Three identical posts hold the cover of a ratchet housing at its distance from the wall. One is also the pivot of a pawl, and the others are the end stops of a hardened handle.
- Wall: blind seats of 7.5 mm diameter, 5 mm deep, each with a 4.3 mm hole on through for an M4 screw.
- Gap from wall to cover: 7.5 mm.
- Cover: 2.28 mm thick, clamped by the screw heads. Its hole is 6.2 mm at the pawl's post, which must locate it, and 6.4 mm at the others.
- Pawl: bore 7.65 mm; it loads its post with 7 kN, centred 3.2 mm above the wall.
- The posts must stay in the wall while the cover is off.
- Needed: 30,000 a year.

One piece does all three jobs, so it takes the hardest of them: a pawl rocking on it under 7 kN. It is 42CrMo4, extruded as a cup, pierced, hardened to 54 HRC and ground outside.

The body is 7.52 mm in diameter, which presses into the 7.5 mm seat and leaves the pawl 0.13 mm of play. Round the 4.3 mm screw hole the wall is 1.6 mm. Taken as a cantilever it sees 7 kN × 3.2 mm / 37.3 mm³ = 600 MPa.

A shoulder 7.5 mm above the wall carries the cover. Above it a 6.16 mm spigot fits the 6.2 mm hole closely and passes the 6.4 mm ones freely. The spigot is 2 mm long, less than the cover's thickness, so the screw clamps the cover and not the sleeve's end. Both ends have a short taper for entry.

The model, in CadQuery:

```python
"""Sleeve."""

import cadquery as cq

PRESS, RUN = 0.02, 0.04  # interference and play of ground pins in ground holes
ROOM = 7.5
SCREW_HOLE = 4.3
SEAT_D, SEAT_DEPTH, DOWEL_D, DOWEL_L = 7.5, 5, 6.2, 2  # the sleeves are pressed into the wall; the pawl's post also dowels the cover
SLEEVE_D = SEAT_D + PRESS
SLEEVE = [(SLEEVE_D - 0.4, -SEAT_DEPTH), (SLEEVE_D, 0.2 - SEAT_DEPTH), (SLEEVE_D, ROOM), (DOWEL_D - RUN, ROOM),
          (DOWEL_D - RUN, ROOM + DOWEL_L - 0.2), (DOWEL_D - 0.3, ROOM + DOWEL_L)]


def turned(profile):
    """A round solid from (diameter, z) along its outside."""
    points = [(0, profile[0][1]), *[(d / 2, z) for d, z in profile], (0, profile[-1][1])]
    return cq.Workplane("XZ").polyline(points).close().revolve(360, (0, 0), (0, 1))


sleeve = turned(SLEEVE).faces(">Z").workplane(origin=(0, 0, 0)).hole(SCREW_HOLE)

result = sleeve
```
